- Job: stop a tow post's socket from being levered off the end of a sled's beam.
- Datum: the socket's upright axis. The socket is 36 mm square outside with 4 mm corners. Its wall meets the beam's capped end 18 mm from the axis.
- The beam is a 63.5 mm square steel tube. The socket's foot stands 3 mm below the beam's underside.
- A 30 mm square post slides through the socket; keep its path open.
- A 10 mm drain hole in the beam's underside, 61 mm from the axis, must stay clear.
- Load: at the tow point's 5 kN proof, the socket's foot is pushed away from the beam with 12.5 kN.
- A tow eye on the post rises against this part as its upper stop.
- Wet, alkaline surroundings. 25 a year.

The foot wants to move straight away from the beam, so I put a tie around it: a flat plate under the beam with a square window for the socket. It is laser-cut from 5 mm S355, welded to beam and socket, and zinc plated with the frame.

The window is 36.8 mm square, shifted 0.4 mm towards the beam. All the play along the pull then lies on the beam's side, and the plate bears on the socket's far wall at once. Two side strips of 9.6 × 5 mm carry the pull: 12,500 / 96 = 130 MPa. The strip across the far wall works in bending, so it is 20 mm deep.

The plate reaches 48 mm from the axis towards the beam, which gives weld length and stops short of the drain hole. The socket's foot ends 2 mm above the plate's underside, leaving a corner for weld. The outer corners have 8 mm radii.

The part in FreeCAD (millimetres):

```python
"""Tow gusset. The socket's middle is the origin; the beam lies towards -y, and the window bears on the socket's far wall."""

import FreeCAD as App
import Part
from FreeCAD import Vector

SOCKET_W = 36
SOCKET_R = 4
GUSSET_T, GUSSET_W, GUSSET_UNDER, GUSSET_END, GUSSET_CORNER, GUSSET_PLAY = 5, 56, 30, 20, 8, 0.8  # ties the tow socket's foot to the beam


def rounded_plate(width, length, radius, y):
    """A plate on z = 0 with rounded corners, its middle at (0, y)."""
    plate = Part.makeBox(width, length, GUSSET_T, Vector(-width / 2, y - length / 2, 0))
    corners = [e for e in plate.Edges if e.BoundBox.ZLength > GUSSET_T / 2]
    return plate.makeFillet(radius, corners)


gusset = rounded_plate(GUSSET_W, GUSSET_UNDER + SOCKET_W + GUSSET_END, GUSSET_CORNER, (GUSSET_END - GUSSET_UNDER) / 2)
window = rounded_plate(SOCKET_W + GUSSET_PLAY, SOCKET_W + GUSSET_PLAY, SOCKET_R, -GUSSET_PLAY / 2)

result = gusset.cut(window)
Part.show(result)
```
